Each of a spraying multicopter's four arms needs a member that carries the motor outboard of the folding joint and leads its wires inside; that makes 800 a year. Measured outward from the hinge plane, the joint offers a 26.8 mm spigot from 26 to 52 mm with rivets above and below at 38 mm, and the motor housing a 30.15 mm socket from 306 to 349 mm with a rivet on top at 336 mm; the rotor axis stands at 396 mm and lifts with up to 140 N. A locking sleeve with a 33.2 mm bore must slide along the member, and on one arm of the four a radio lead of 2 mm enters from below at 254 mm through a grommet for a 5 mm hole.

A straight member in bending, with wires inside and round fittings at both ends, is a drawn tube. It is 30 x 1.5 mm in 6061-T6, sawn to 323 mm and drilled in a jig, so nothing is machined along its length and the sleeve slides on the drawn surface.

The weakest place is at the inner rivet holes, 12 mm from the end, since they lie above and below, where bending is greatest. There 140 N x 358 mm = 50 N m acts on a section of 778 mm³, which gives 64 MPa even without the spigot's help. At the rotor axis the tube bends by about 2.5 mm.

Rivet holes are 3.3 mm. The single hole on top near the outer end sets the motor upright.

The 5 mm lead hole is drilled in all four tubes, so there is one part to stock. Where no radio is fitted, it vents the tube from below.

CAD program (FreeCAD, mm):

```python
"""Arm tube.

x runs outward from the tube's inner end, which lies 26 mm out from the hinge plane; z points up.
Names in _S are places along the arm from the craft's centre line; NECK_SEAT and POD_RIVET_X count from the rotor axis.
"""

import FreeCAD as App
import Part
from FreeCAD import Vector

UP = Vector(0, 0, 1)
DOWN = Vector(0, 0, -1)
PLUS_X = Vector(1, 0, 0)

ARM_D, ARM_WALL = 30, 1.5
HINGE_S = 260
MOTOR_S = 656
ARM_HEAD = 26
RIVET_FROM_END, RIVET_HOLE = 12, 3.3
RADIO_LEAD_S = 514
RADIO_LEAD_HOLE = 5
NECK_SEAT = -47
POD_RIVET_X = -60  # it clocks the motor on the tube


def tube(d, wall, length):
    outside = Part.makeCylinder(d / 2, length, Vector(0, 0, 0), PLUS_X)
    inside = Part.makeCylinder(d / 2 - wall, length, Vector(0, 0, 0), PLUS_X)
    return outside.cut(inside)


def wall_hole(x, side, d):
    """A drill through one wall, from the tube's axis out to the given side."""
    return Part.makeCylinder(d / 2, ARM_D, Vector(x, 0, 0), side)


ARM_TUBE_S = HINGE_S + ARM_HEAD
ARM_TUBE_L = MOTOR_S + NECK_SEAT - ARM_TUBE_S
ARM_TUBE_HOLES = [
    wall_hole(RIVET_FROM_END, UP, RIVET_HOLE),
    wall_hole(RIVET_FROM_END, DOWN, RIVET_HOLE),
    wall_hole(MOTOR_S + POD_RIVET_X - ARM_TUBE_S, UP, RIVET_HOLE),
    wall_hole(RADIO_LEAD_S - ARM_TUBE_S, DOWN, RADIO_LEAD_HOLE),  # the last is a vent and lead hole
]

arm = tube(ARM_D, ARM_WALL, ARM_TUBE_L)
for hole in ARM_TUBE_HOLES:
    arm = arm.cut(hole)

result = arm.removeSplitter()
Part.show(result)
```
